One of these plates lies on each end of a motor's stator stack and keeps nine coils off the iron and in their place. Seen from the stack's axis, teeth 5.6 mm wide stand every 40° from 0°, between a 30 mm bore and slot floors that begin at radius 25 mm. Folded insulation 0.25 mm thick comes up through each slot. The coils occupy radius 17.2 to 24.2 mm and build up to 5.5 mm high over the plate. Bare steel 3 mm screws pass at radius 27.3 mm, at 40, 120, 240 and 320°. At 0° a splice holder needs a locating notch for a tab 3.2 x 0.9 x 1 mm at radius 27.6 mm. The rotor is 29 mm across, the housing 58 mm inside, the coils may reach 120 °C, and 6,000 plates are needed a year.

Fine fences and nine slots in an insulator, 6,000 times a year, call for injection moulding. PA6-GF30 stays stiff under hot, tight wire.

- The plate is 1.2 mm thick. Its slots repeat the stack's outline, so the insulation passes straight through.
- Each tooth has two fences, 1 mm thick and 4.8 mm wide. The inner one, 4 mm high, keeps the coil off the rotor; the outer one, 5.5 mm high, keeps it off the screws. They have 0.5° of draft and a 0.3 mm fillet at the foot.
- The bore is 30.6 mm and the outside 56.4 mm, so the plate stays behind the stack's bore and clear of the housing.
- Notches 3.4 mm wide pass the screws, and a fifth takes the tab. All five are symmetrical about 0°, so one moulding, turned over, serves both ends.

The part in build123d (millimetres):

```python
"""End plate. A tooth lies along +X; the notch behind that one takes the splice holder's tab."""

import math
from build123d import *

BODY_D = 65
TIE_R, TIE_ANGLES = 27.3, (50, 130, 210, 330)
TIE_CLEAR = 3.4
STATOR_BORE = 30
TEETH = 9
TOOTH_W, TOOTH_NECK, TOOTH_ROOT = 5.6, 17, 25
SLOT_MOUTH, SLOT_LIP, SLOT_CORNER = 2.4, 16, 0.8
PLATE_T, PLATE_D, PLATE_BORE = 1.2, 56.4, 30.6
COIL_FROM = 17.2
COIL_TO = 24.2
FENCE_T, FENCE_W, FENCE_DRAFT, FENCE_ROOT = 1, 4.8, 0.5, 0.3
FENCES = ((COIL_FROM - FENCE_ROOT - FENCE_T, 4), (COIL_TO + FENCE_ROOT, 5.5))  # keep each coil off the rotor and the tie screws: radius, height
TOP_TOOTH = 90
NOTCH_ANGLES = [a - TOP_TOOTH for a in TIE_ANGLES]


def tan(degrees):
    return math.tan(math.radians(degrees))


def polar(r, angle, z=0):
    return Vector(r * math.cos(math.radians(angle)), r * math.sin(math.radians(angle)), z)


def notches(width, angles):
    """Round-ended notches on the tie screws' circle, open to the rim."""
    with BuildSketch() as sketch:
        for angle in angles:
            SlotCenterPoint(polar(BODY_D / 2, angle), polar(TIE_R, angle), width)
    return sketch.sketch


def slot_corners():
    """Half a slot, from its mouth to the middle of its floor; the slot lies along +X."""
    half = 180 / TEETH
    flank = [Vector(u, -TOOTH_W / 2).rotate(Axis.Z, half) for u in (TOOTH_NECK, TOOTH_ROOT)]
    return [(STATOR_BORE / 2 - 1, SLOT_MOUTH / 2), (SLOT_LIP, SLOT_MOUTH / 2), *[(p.X, p.Y) for p in flank], (TOOTH_ROOT / math.cos(math.radians(half)), 0)]


def slot_outline():
    side = slot_corners()
    with BuildSketch() as slot:
        Polygon(*[(x, -y) for x, y in side], *side[-2::-1], align=None)
        fillet(slot.vertices().sort_by(Axis.X)[-3:], SLOT_CORNER)
    return slot.sketch


slot, ties = slot_outline(), notches(TIE_CLEAR, [0, *NOTCH_ANGLES])
with BuildPart() as part:
    with BuildSketch():
        Circle(PLATE_D / 2)
        Circle(PLATE_BORE / 2, mode=Mode.SUBTRACT)
        with PolarLocations(0, TEETH, start_angle=180 / TEETH):
            add(slot, mode=Mode.SUBTRACT)
    extrude(amount=PLATE_T)
    for radius, height in FENCES:
        with BuildPart(mode=Mode.PRIVATE) as fence:
            for z, less in ((PLATE_T, 0), (PLATE_T + height, 2 * height * tan(FENCE_DRAFT))):
                with BuildSketch(Plane.XY.offset(z)):
                    Rectangle(FENCE_T - less, FENCE_W - less)
            loft(ruled=True)
        with PolarLocations(radius + FENCE_T / 2, TEETH):
            add(fence.part)
    top = part.faces().filter_by(Axis.Z).filter_by_position(Axis.Z, PLATE_T / 2, 1.5 * PLATE_T)[0]
    fillet([e for wire in top.inner_wires() if len(wire.edges()) == 4 for e in wire.edges()], FENCE_ROOT)
    extrude(ties, amount=2 * PLATE_T, dir=(0, 0, 1), mode=Mode.SUBTRACT)

result = part.part
```
